A drone's vee tail has two fixed fins, each with a moving surface behind it. This is the right fin, seen lying flat, for 2,000 aircraft a year.

Measure u outboard from the tail's centre plane along the fin, and y aft from the wing's leading edge. The root is glued to a round pod up to 21 mm in radius; the fin's plane leans 45° and passes 6 mm below the pod's axis.

The moving surface hinges on a line through u = 37, y = 611 that sweeps back 20°. It fills u = 37 to 188, is 9 mm thick inboard and 7 mm outboard, and swings 28° up and 20° down. Its nose slopes back 15° above and below. Four hinge points, 2.5 mm thick, reach 10 mm forward of the line, 22, 58, 94 and 130 mm along it.

A 3 mm carbon rod, 202 mm long, runs 17 mm ahead of the hinge line and ends in a hub inside the pod. Gusts load the fin with 4 N.

A servo of 23 x 12 x 25 mm lies on its side underneath, shaft outboard, gear top at u = 53.5, y = 572. Its lead comes from the root at y = 567.

Four newtons on a thin panel is a job for a light skin with a stiff core. The fin is moulded from foam beads round the carbon rod, so the two bond all along the panel. At the hub the rod bends with about 4 x 92 = 370 N mm, or 140 MPa, which carbon takes.

The section is symmetrical, 136 mm deep at the root and 99 mm near the tip, and tapers from 12 to 8.5 mm thick. A fillet thickens the root, whose end is hollowed to the pod's curve for glue.

Inboard and outboard of the moving surface the fin keeps its full chord. Between them its edge slopes 15° above and below the hinge line, which with the surface's own 15° clears 28°. Four 2.55 mm holes take the hinge points.

The servo is thicker than the fin. Its pocket leaves over 3 mm of foam on top, and the case stands out about 4 mm below. A second pocket brings its lead from the root.

CAD program (CadQuery, mm):

```python
"""Right fin, made as the left one and mirrored: u runs along -X, y along Y, and Z points to the upper skin."""

import cadquery as cq
from math import cos, hypot, pi, radians, sqrt, tan

TRAILING_EDGE, CAMBER_AT = 3.0, 0.4  # a blunt edge that the foam beads can fill
FIN_ROWS = [(12, 510, 0, 12, 646, 0, 12, 0), (211, 608, 0, 211, 707, 0, 8.5, 0), (216, 611, 0, 217, 709, 0, 7.5, 0), (219, 617, 0, 220.5, 710, 0, 5, 0), (220.5, 627, 0, 221.5, 710, 0, 2, 0)]
FIN_FAIRING = [(14, 507, 0, 14, 649, 0, 21, 2.8), (36, 523, 0, 36, 652, 0, 10, 0)]
TAIL_POD = [(503, 17), (530, 19.5), (575, 21), (620, 19.5), (659, 14.5)]  # y, radius
RUDDER_FROM, RUDDER_TO, RUDDER_Y, RUDDER_SWEEP, RUDDER_HORN = 37, 188, 611, 20, 57
HINGE_GAP, END_GAP, BEVEL, HINGE_D, HINGE_LEG = 0.8, 1.5, 15, 2.5, 10  # sunken hinge points in place of a foam web, which is too thin to mould here
RUDDER_HINGES = (22, 58, 94, 130)
SERVO_ARM = 18
HORN_DROP = 21
LINK_LENGTH = 49
BALL_OUT = 4.5
RUDDER_SERVO_Z = -4
SERVO_CASE = 25
SERVO_NEAR = 5.75
SERVO_FAR = 17.25
SERVO_HALF = 6
SERVO_LUG = 4.5
BOOM_Z = 48
TAIL_Z, TAIL_DIHEDRAL = 42, 45
FIN_SPAR_AHEAD, FIN_SPAR_D, FIN_SPAR = 17, 3, (-37, 165)  # ahead of the hinge line, and along it


def block(x0, x1, y0, y1, z0, z1):
    """A box from the level z0 to the level z1."""
    return cq.Workplane("XY", origin=(x0, y0, z0)).box(x1 - x0, y1 - y0, z1 - z0, centered=False)


def between(a, b, share):
    return tuple(u + (v - u) * share for u, v in zip(a, b))


def faired(rows, count, step):
    """Rows at even steps, on curves that pass through the given rows and never overshoot them."""
    steps = [step(a, b) for a, b in zip(rows, rows[1:])]
    rates = [[(v - u) / h for u, v in zip(a, b)] for a, b, h in zip(rows, rows[1:], steps)]
    slopes = [rates[0], *([2 * p * q / (p + q) if p * q > 0 else 0 for p, q in zip(a, b)] for a, b in zip(rates, rates[1:])), rates[-1]]
    out = []
    for i in range(count):
        s, k = i * sum(steps) / (count - 1), 0
        while k < len(steps) - 1 and s > steps[k]:
            s, k = s - steps[k], k + 1
        t, h = s / steps[k], steps[k]
        out.append([(1 + 2 * t) * (1 - t) ** 2 * a + t * (1 - t) ** 2 * h * p + t * t * (3 - 2 * t) * b + t * t * (t - 1) * h * q for a, b, p, q in zip(rows[k], rows[k + 1], slopes[k], slopes[k + 1])])
    return out


def foil_point(row, share, side):
    """A point of a four-digit aerofoil at that share of the chord; side is 1 above, -1 below."""
    thick, camber = row[6:]
    half = 5 * thick * (0.2969 * sqrt(share) - 0.126 * share - 0.3516 * share**2 + 0.2843 * share**3 - 0.1036 * share**4) + TRAILING_EDGE / 2 * share**2
    arch = 1 - ((share - CAMBER_AT) / (CAMBER_AT if share < CAMBER_AT else 1 - CAMBER_AT)) ** 2
    x, y, z = between(row[:3], row[3:6], share)
    return cq.Vector(x, y, z + camber * arch + side * half)


def foil(row):
    """The closed section of a row."""
    turns = [k / 12 for k in range(-12, 13)]
    points = [foil_point(row, 1 - cos(t * pi / 2), 1 if t > 0 else -1) for t in turns]
    skin = cq.Edge.makeSpline(points, parameters=turns)
    return cq.Wire.assembleEdges([skin, cq.Edge.makeLine(points[-1], points[0])])


def panel(rows):
    """Straight from the first row to the second, then rounded off through the others."""
    straight = cq.Solid.makeLoft([foil(row) for row in rows[:2]], True)
    tip = cq.Solid.makeLoft([foil(row) for row in faired(rows[1:], 14, lambda a, b: hypot(b[0] - a[0], (b[1] - a[1]) / 2, (b[6] - a[6]) / 2))])
    return straight.fuse(tip, glue=True)


def fin_skin():
    fairing = cq.Solid.makeLoft([foil(row) for row in FIN_FAIRING], True)
    return cq.Workplane(obj=panel(FIN_ROWS).fuse(fairing).clean())


def tail_pod_skin(grow=0.0):
    """The tail pod, as it lies in the flat fin's frame."""
    side = [(r + grow, y) for y, r in TAIL_POD]
    return (
        cq.Workplane("XY")
        .moveTo(0, side[0][1])
        .lineTo(*side[0])
        .spline(side[1:], includeCurrent=True)
        .lineTo(0, side[-1][1])
        .close()
        .revolve(360, (0, 0, 0), (0, 1, 0))
        .rotate((0, 0, 0), (0, 1, 0), 90)
        .translate((0, 0, BOOM_Z - TAIL_Z))
        .rotate((0, 0, 0), (0, 1, 0), TAIL_DIHEDRAL)
    )


def on_hinge(tool):
    """Places a tool that was drawn with X along the hinge line."""
    return tool.rotate((0, 0, 0), (0, 0, 1), RUDDER_SWEEP).translate((RUDDER_FROM, RUDDER_Y, 0))


RUDDER_HORN_AT = (RUDDER_HORN, RUDDER_Y + (RUDDER_HORN + BALL_OUT - RUDDER_FROM) * tan(radians(RUDDER_SWEEP)) + 1, 0)


def servo_place(horn, z):
    """The top of the servo's gear cap, one link ahead of the horn; the long end of the case points forward."""
    x, y, level_z = horn
    rise = (z - SERVO_ARM) - (level_z - HORN_DROP)
    return (x - 3.5, y - sqrt(LINK_LENGTH**2 - rise**2), z)


RUDDER_SERVO = servo_place(RUDDER_HORN_AT, RUDDER_SERVO_Z)
TAIL_LEAD_Y = RUDDER_SERVO[1] - 5


def rudder_space():
    """All that lies behind a vee at the hinge line, between the two ends of the rudder."""
    start, lean = -HINGE_GAP / 2, -30 * tan(radians(BEVEL))
    vee = (
        cq.Workplane("YZ", origin=(-60, 0, 0))
        .polyline([(start, 0), (start + lean, -30), (120, -30), (120, 30), (start + lean, 30)])
        .close()
        .extrude(330)
    )
    return on_hinge(vee).intersect(block(RUDDER_FROM - END_GAP / 2, RUDDER_TO + END_GAP / 2, -50, 900, -50, 150))


def servo_pocket(place):
    """Open to the underside: case, lugs, and room for the arm's swing."""
    x, y, z = place
    top, low = z + SERVO_HALF + 0.05, z - 25
    return (
        block(x - SERVO_CASE - 0.1, x + 0.2, y - SERVO_FAR - 0.1, y + SERVO_NEAR + 0.1, low, top)
        .union(block(x - 9.5, x - 6, y - SERVO_FAR - SERVO_LUG - 0.4, y + SERVO_NEAR + SERVO_LUG + 0.4, low, top))
        .union(block(x, x + 7, y - 11, y + 11, low, z + 4.5))
    )


def fin_pockets():
    """All that opens to the fin's underside."""
    return servo_pocket(RUDDER_SERVO).union(block(10, 35, TAIL_LEAD_Y - 3.8, TAIL_LEAD_Y + 3.8, -25, 2))


def fin_spar():
    """A carbon rod that lies in the fin's mould."""
    return on_hinge(
        cq.Workplane("YZ", origin=(FIN_SPAR[0], -FIN_SPAR_AHEAD, 0))
        .circle(FIN_SPAR_D / 2)
        .extrude(FIN_SPAR[1] - FIN_SPAR[0])
    )


def hinge_holes(spots):
    """The drilled holes in the fin, forward from the hinge line."""
    return on_hinge(
        cq.Workplane("XZ")
        .pushPoints([(x, 0) for x in spots])
        .circle((HINGE_D + 0.05) / 2)
        .extrude(HINGE_LEG + 1.5)
    )


def make_left_fin(spots=RUDDER_HINGES):
    """Lies flat: X along its span, Z to its upper skin."""
    fin = (
        fin_skin()
        .cut(tail_pod_skin(0.05))
        .cut(rudder_space())
        .cut(fin_pockets())
        .cut(fin_spar())
        .cut(hinge_holes(spots))
    )
    return max(fin.solids().vals(), key=lambda s: s.Volume())


piece = make_left_fin()

result = cq.Workplane(obj=piece).mirror("YZ")
```
